This body holds a BT40 toolholder in a tilting magazine pocket and joins everything else in it. Measure from the gauge line on the holder's axis, Z toward the mouth. The 7:24 taper is 44.45 mm at Z 0 and 65.4 mm long, with a 23 mm stud collar behind; a 16.1 mm drive slot at −X, starting at Z 2, sets the angle.

An 11.9 mm pin along X at Y −38, Z −91 hangs the body on a bracket 25.8 mm wide with a 12 mm eye radius; they turn 90°. A roller 30 mm across and 49 mm long runs on a 12.05 mm axle at Y 0, Z −131.5. From the tail comes a 46 mm square cartridge, Z −83.5 to −103, with a 24.3 mm spigot and two 4.2 mm screws at Y ±18.5 reaching Z −68.

Loads are 300 N across the mouth, 500 N on the roller and, from the cartridge, 350 N toward the mouth and 300 N toward the tail. Coolant mist; 30,000 a year.

A cone, a slot and a fork in one piece, 30,000 times a year, call for an injection moulding. PA6-GF30 is stiff enough and light.

The cone's tube is 3.6 mm thick at the mouth and thins to 2.6 mm. Cells drawn from both sides leave ribs of 2.4 mm and webs of 2 mm, so no thick block has to cool. Draft is 0.6°.

The drafted slot would hold the bracket loosely, so parallel pads round the pin stand 26 mm apart. Both pairs of pin holes are reamed in line to 12 mm: running on the pin, a light press on the axle.

The arms are 34 mm deep at the root. With 250 N each at 28 mm, the 2.6 mm inner wall alone sees 14 MPa.

The cartridge pushes on a moulded seat, so the 350 N bypasses the screws. Their pilots are 3.6 mm across and 16.5 mm deep. The 300 N toward the tail hangs on the screws, 150 N each; over 12 mm of full thread, 4.2 mm across, that is 1 MPa of shear in the nylon. A key, 15.9 mm wide at its root, enters the drive slot.

The part in build123d (millimetres):

```python
"""Body."""

from math import acos, atan2, cos, hypot, radians, sin, tan
from build123d import *

GAUGE_D = 44.45
TAPER = 7 / 24
KEY_W = 15.9  # for the drive slot of 16.1
DRAFT = 0.6
CHAMFER = 0.5
WIDTH = 66
HALF_W = WIDTH / 2
RIM_R = 32.5
RIM_T = 2.5
KEY_H = 6
KEY_FROM = 25
BLOCK_TOP = -20.5
CORNER_R = 10
BLEND_R = 1.5  # where bosses and arms leave the block
PIVOT_Y = -38
PIVOT_Z = -91
BOSS_R = 12.5
FRONT = PIVOT_Y - BOSS_R
TAIL = PIVOT_Z - BOSS_R
SLOT_W = 26  # between two parallel thrust pads round the pin, which locate the pocket on the magazine's bracket
PAD_H = 0.1  # at the slot's floor; the cheeks are drafted away from the pads
SLOT_TOP = -44.5
SLOT_FLOOR = PIVOT_Y + BOSS_R
FORK_W = 49
ARM_TOP = -77
ARM_W = 34
ARM_TIP_R = 11.5
AXLE_Z = -131.5
PIN_HOLE = 12  # H7, reamed in line through both bosses and through both arms
BACK_R = 33.2  # cross ribs of the round back
BACK_WEB_R = 32.5  # webs between them
BORE_WALL = 3.6
CONE_END = -67
WALL = 2.6
RIB = 2.4  # across the bore
WEB = 2  # along the bore
SKIN = 1.7  # round the bosses and arms
EYE_R = 8.5
CELL_R = 1
BOSS_CELL_R = 0.8
ARM_CELL_R = 0.4
WAIST_FLOOR = 7  # the cells beside the narrow end of the cone stop here
ROW_PITCH = 11
ROWS = 5
LOW_RIB = -93
ARM_RIB = -113.5
SIDE_WEB = (ARM_W - WEB) / 2
FRONT_WEB = -30
RIBS = [BLOCK_TOP - RIB / 2 - i * ROW_PITCH for i in range(ROWS)] + [ARM_TOP - RIB / 2, LOW_RIB, TAIL + RIB / 2]
SLOT_SIDE = SLOT_W / 2 + WALL
OUTSIDE = BACK_R + 2 * WEB
CAGE_W = 46  # square, so that long springs lie on its diagonals
CAGE_R = 7.5
CAGE_PLAY = 0.4  # all round, clear of the gates' stubs
ROOM_W = CAGE_W + 2 * CAGE_PLAY
ROOM_R = CAGE_R + CAGE_PLAY
ROOM_TOP = -80
CAGE_SEAT = -83.5  # cut into the mould last, once first mouldings are gauged with a master holder
SCREW_SPAN = 37  # a driver passes the roller on either side
SCREW_PILOT = 3.6
PILOT_DEPTH = 16.5
SCREW_BOSS = 9
SLOPE = tan(radians(DRAFT))
SIDE = Plane.YZ.offset(HALF_W)
PIVOT, AXLE = (Pos(0, y, z) * Plane.YZ.location for y, z in ((PIVOT_Y, PIVOT_Z), (0, AXLE_Z)))
SCREWS = [Pos(0, side * SCREW_SPAN / 2) for side in (1, -1)]
MIN_MIN, MIN_MID, MID_MIN, MID_MAX = (Align.MIN, Align.MIN), (Align.MIN, Align.CENTER), (Align.CENTER, Align.MIN), (Align.CENTER, Align.MAX)


def drafted(outline, plane, depth, angle):
    """Each face of the outline, sunk behind the plane by depth; a positive angle narrows it on the way."""
    prisms = [Solid.extrude(plane * face, -plane.z_dir * depth) for face in outline.faces()]
    return Part([p.draft(p.faces() - p.faces().filter_by(plane), plane, -angle) for p in prisms])


def both_sides(shape):
    return [shape, shape.mirror(Plane.YZ)]


def turned(points):
    """The solid of a profile (radius, z) about the Z axis."""
    with BuildPart() as solid:
        with BuildSketch(Plane.XZ):
            Polygon(*points, align=None)
        revolve(axis=Axis.Z)
    return solid.part


def cone_r(z):
    return (GAUGE_D + TAPER * z) / 2


def cone_core():
    """BT40 taper, 7:24 from the gauge line at the rim's face, then room for the stud's collar and the cage's spigot"""
    return turned([(0, 0), (cone_r(0) + CHAMFER, 0), (cone_r(-CHAMFER), -CHAMFER), (cone_r(CONE_END), CONE_END),
                   (cone_r(CONE_END) - (CONE_END - CAGE_SEAT) * SLOPE, CAGE_SEAT), (0, CAGE_SEAT)])


def slot_core(depth=SLOT_FLOOR - FRONT + 1):
    """The bracket's slot, drawn toward the front, less its two thrust pads."""
    with BuildSketch() as slot:
        with Locations((0, SLOT_TOP)):
            Rectangle(SLOT_W + 2 * PAD_H, SLOT_TOP - TAIL + 1, align=MID_MAX)
    with BuildPart() as core:
        add(drafted(slot.sketch, Plane((0, SLOT_FLOOR, 0), x_dir=(-1, 0, 0), z_dir=(0, 1, 0)), depth, -DRAFT))
        with BuildSketch(Plane.YZ.offset(SLOT_W / 2), Plane.YZ.offset(-SLOT_W / 2 - WALL)):
            with Locations((SLOT_FLOOR, PIVOT_Z)):
                SlotCenterToCenter(2 * BOSS_R, 2 * EYE_R)
        extrude(amount=WALL, mode=Mode.SUBTRACT)
    return core.part


def tail_core():
    """The cage's room, its seat and the pilots of its screws, all drawn toward the tail."""
    top = Plane.XY.offset(ROOM_TOP)
    with BuildSketch() as room:
        RectangleRounded(ROOM_W, ROOM_W, ROOM_R)
    with BuildSketch() as seat:
        Circle(cone_r(CONE_END) + WALL)
        Rectangle(SCREW_BOSS, WIDTH)
    with BuildPart() as core:
        add(drafted(room.sketch, top, ROOM_TOP - TAIL + 1, -DRAFT))
        add(drafted(seat.sketch, top, ROOM_TOP - CAGE_SEAT, DRAFT), mode=Mode.SUBTRACT)
        with BuildSketch(Plane.XY.offset(CAGE_SEAT)):
            with Locations(*SCREWS):
                Circle(SCREW_PILOT / 2)
        extrude(amount=PILOT_DEPTH, taper=DRAFT)
    return core.part


def inner_walls():
    """The tube round the bore, the screw bosses and the walls round the cage's room and the slot, on which the cells end"""
    upper, lower = RIBS[ROWS - 1], RIBS[ROWS]
    waist_r, half = cone_r(upper) + WALL, ROOM_W / 2 + RIB
    with BuildPart() as tube:
        add(turned([(0, 0), (cone_r(0) + BORE_WALL, 0), (waist_r, upper), (waist_r, lower), (0, lower)]))
        with BuildSketch(Plane.XY.offset(lower)):
            Rectangle(2 * WAIST_FLOOR, 2 * SIDE_WEB)
        extrude(amount=-lower)
        with BuildSketch(Plane.XY.offset(lower)):
            SlotCenterToCenter(SCREW_SPAN, SCREW_BOSS, rotation=90)
            Rectangle(SCREW_BOSS, -SLOT_FLOOR, align=MID_MAX)
        extrude(amount=upper - lower)
        with BuildSketch(Plane.XY.offset(lower)) as room_wall:
            ridge = half * (1 + SLOPE)
            Polygon((0, ridge), (-half, half), (-half, -half), (0, -ridge), (half, -half), (half, half), align=None)
            fillet(room_wall.vertices().filter_by(lambda corner: abs(corner.X) > WALL), ROOM_R + WEB)
        extrude(amount=TAIL - lower)
    with BuildSketch() as slot_wall:
        with Locations((FRONT, TAIL)):
            Rectangle(SLOT_FLOOR + WALL - FRONT, RIBS[2] - TAIL, align=MIN_MIN)
    return [tube.part, drafted(slot_wall.sketch, Plane.YZ.offset(SLOT_SIDE), SLOT_SIDE, -DRAFT)]


def cells(rows, depth, floors):
    """Cells of both sides; a row is (upper rib, lower rib, its webs from back to front)."""
    with BuildSketch() as grid:
        for upper, lower, webs in rows:
            for back, front in zip(webs, webs[1:]):
                with Locations(((back + front) / 2, (upper + lower) / 2)):
                    RectangleRounded(back - front - WEB, upper - lower - RIB, CELL_R)
    return both_sides(drafted(grid.sketch, SIDE, depth, DRAFT) - floors)


def block_cells():
    bore_webs, front_wall = [OUTSIDE, SIDE_WEB, 0, -SIDE_WEB, FRONT_WEB], FRONT + WEB / 2
    tail_webs = [OUTSIDE, SIDE_WEB, SIDE_WEB / 2, 0, -SIDE_WEB / 2, -SIDE_WEB, FRONT_WEB]
    rows = [(RIBS[0], RIBS[1], [*bore_webs, front_wall])]
    rows += [(RIBS[i], RIBS[i + 1], [*bore_webs, PIVOT_Y]) for i in range(1, ROWS)]
    rows += [(upper, lower, [PIVOT_Y, front_wall]) for upper, lower in zip(RIBS[1:ROWS], [*RIBS[2:ROWS], PIVOT_Z])]
    rows += [(RIBS[i], RIBS[i + 1], tail_webs) for i in (ROWS, ROWS + 1)]
    return cells(rows, HALF_W - WALL / 2, inner_walls())


def back_recess():
    with BuildPart() as webs:
        Cylinder(BACK_WEB_R, -2 * TAIL, rotation=(0, 0, -90))
    return cells([(RIBS[i], RIBS[i + 1], [OUTSIDE, 0 if i < ROWS else SIDE_WEB]) for i in range(len(RIBS) - 1)], HALF_W, webs.part)


def block():
    """Flat front with rounded corners, round back."""
    with BuildSketch() as side:
        with Locations((FRONT, TAIL)):
            Rectangle(OUTSIDE - FRONT, BLOCK_TOP - TAIL, align=MIN_MIN)
        fillet(side.vertices().sort_by_distance((FRONT, TAIL))[0], BOSS_R)
    with BuildPart() as solid:
        add(drafted(side.sketch, SIDE, HALF_W, -DRAFT))
        with BuildSketch() as corner:
            square = Polygon((0, 0), (0, FRONT - HALF_W * SLOPE), (HALF_W, FRONT), (HALF_W, 0), align=None)
            fillet(corner.vertices().sort_by_distance((HALF_W, FRONT))[0], CORNER_R)
            add(square - corner.face(), mode=Mode.REPLACE)
        extrude(amount=PIVOT_Z, dir=(0, 0, 1), mode=Mode.SUBTRACT)
        mirror(about=Plane.YZ)
        with BuildSketch():
            Rectangle(WIDTH, WIDTH, align=MID_MIN)
            with Locations(Rot(0, 0, -90)):
                Circle(BACK_R, mode=Mode.SUBTRACT)
        extrude(amount=AXLE_Z, mode=Mode.SUBTRACT)
    return solid.part


def neck():
    """Rim, lengthwise ribs and the key for the holder's drive slot."""
    with BuildPart() as solid:
        with BuildSketch():
            Circle(RIM_R)
        extrude(amount=RIBS[0])
        add(cells([(RIB / 2 - RIM_T, RIBS[1], [OUTSIDE, SIDE_WEB, 0, -SIDE_WEB, -OUTSIDE])], HALF_W - WALL / 2, inner_walls()), mode=Mode.SUBTRACT)
        with BuildSketch():
            Circle(RIM_R)
            with Locations((-KEY_FROM, 0)):
                Rectangle(RIM_R, KEY_W, align=(Align.MAX, Align.CENTER), mode=Mode.INTERSECT)
        extrude(amount=KEY_H, taper=2 * DRAFT)
        chamfer(solid.faces().sort_by(Axis.Z)[-1].edges(), CHAMFER)
        with BuildSketch(Plane.XY.offset(KEY_H)):  # the key is cored from its top
            with Locations((-(KEY_FROM + RIM_R) / 2, 0)):
                RectangleRounded(RIM_R - KEY_FROM - 2 * RIB, KEY_W - 2 * WALL, CELL_R)
        extrude(amount=-KEY_H, taper=2 * DRAFT, mode=Mode.SUBTRACT)
    return solid.part


def arm():
    half, length = ARM_W / 2, TAIL - AXLE_Z
    lean = acos(ARM_TIP_R / hypot(half, length)) - atan2(length, half)
    y, z = ARM_TIP_R * cos(lean), AXLE_Z - ARM_TIP_R * sin(lean)
    with BuildSketch() as outline:
        with BuildLine():
            Polyline((y, z), (half, TAIL), (half, ARM_TOP), (-half, ARM_TOP), (-half, TAIL), (-y, z))
            ThreePointArc((-y, z), (0, AXLE_Z - ARM_TIP_R), (y, z))
        make_face()
    with BuildSketch() as pockets:
        add(outline.sketch)
        offset(amount=-SKIN)
        with Locations((0, TAIL - RIB / 3)):
            Rectangle(ARM_W, WIDTH, align=MID_MIN, mode=Mode.SUBTRACT)
        with Locations((0, ARM_RIB), (0, AXLE_Z)):
            Rectangle(ARM_W, RIB, mode=Mode.SUBTRACT)
        with Locations((0, AXLE_Z)):
            Circle(EYE_R, mode=Mode.SUBTRACT)
            Rectangle(WEB, WIDTH, mode=Mode.SUBTRACT)
            with GridLocations(SIDE_WEB, 0, 2, 1):
                Rectangle(WEB, WIDTH, align=MID_MIN, mode=Mode.SUBTRACT)
        fillet(pockets.vertices(), ARM_CELL_R)
    with BuildPart() as solid:
        add(drafted(outline.sketch, SIDE, HALF_W - FORK_W / 2 + 1, -DRAFT))
        split(bisect_by=Plane((FORK_W / 2, 0, TAIL), z_dir=(1, 0, SLOPE)))
        add(drafted(pockets.sketch, SIDE, HALF_W - FORK_W / 2 - WALL, DRAFT), mode=Mode.SUBTRACT)
    return solid.part


def boss():
    with BuildSketch() as front_half:
        with Locations((PIVOT_Y, PIVOT_Z)):
            Circle(BOSS_R)
            Rectangle(BOSS_R, 2 * BOSS_R, align=MIN_MID, mode=Mode.SUBTRACT)
    return drafted(front_half.sketch, SIDE, HALF_W - SLOT_SIDE, -DRAFT)


def boss_cells():
    with BuildSketch() as pockets:
        with Locations((PIVOT_Y, PIVOT_Z)):
            Circle(BOSS_R - SKIN)
            Rectangle(BOSS_R, 2 * BOSS_R, align=MIN_MID, mode=Mode.SUBTRACT)
        with Locations((PIVOT_Y, TAIL + RIB)):
            Rectangle(FRONT_WEB - WEB / 2 - PIVOT_Y, ARM_TOP - TAIL - 2 * RIB, align=MIN_MIN)
        with Locations((PIVOT_Y, PIVOT_Z)):
            Circle(EYE_R, mode=Mode.SUBTRACT)
            Rectangle(WEB, WIDTH, mode=Mode.SUBTRACT)
        with Locations((PIVOT_Y, LOW_RIB)):
            Rectangle(WIDTH, WEB, mode=Mode.SUBTRACT)
        fillet(pockets.vertices(), BOSS_CELL_R)
    return drafted(pockets.sketch, SIDE, HALF_W - SLOT_SIDE, DRAFT)


def body_blank():
    """The body without its pin holes."""
    with BuildPart() as body:
        add(block())
        add([neck(), *both_sides(arm())])
        add([cone_core(), slot_core(), tail_core(), *block_cells()], mode=Mode.SUBTRACT)
        add(back_recess(), mode=Mode.SUBTRACT)
        add(both_sides(boss()))
        add(both_sides(boss_cells()), mode=Mode.SUBTRACT)
        boss_roots = body.edges().filter_by(GeomType.BSPLINE).filter_by_position(Axis.Y, FRONT, PIVOT_Y).filter_by_position(Axis.Z, PIVOT_Z, ARM_TOP)
        arm_roots = [body.edges().sort_by_distance((side * (HALF_W + FORK_W / 2) / 2, -ARM_W / 2, TAIL))[0] for side in (1, -1)]
        fillet([*boss_roots, *arm_roots], BLEND_R)
    return body.part


with BuildPart() as body:
    add(body_blank())
    with Locations(PIVOT, AXLE):
        Hole(PIN_HOLE / 2, WIDTH)

result = body.part
```
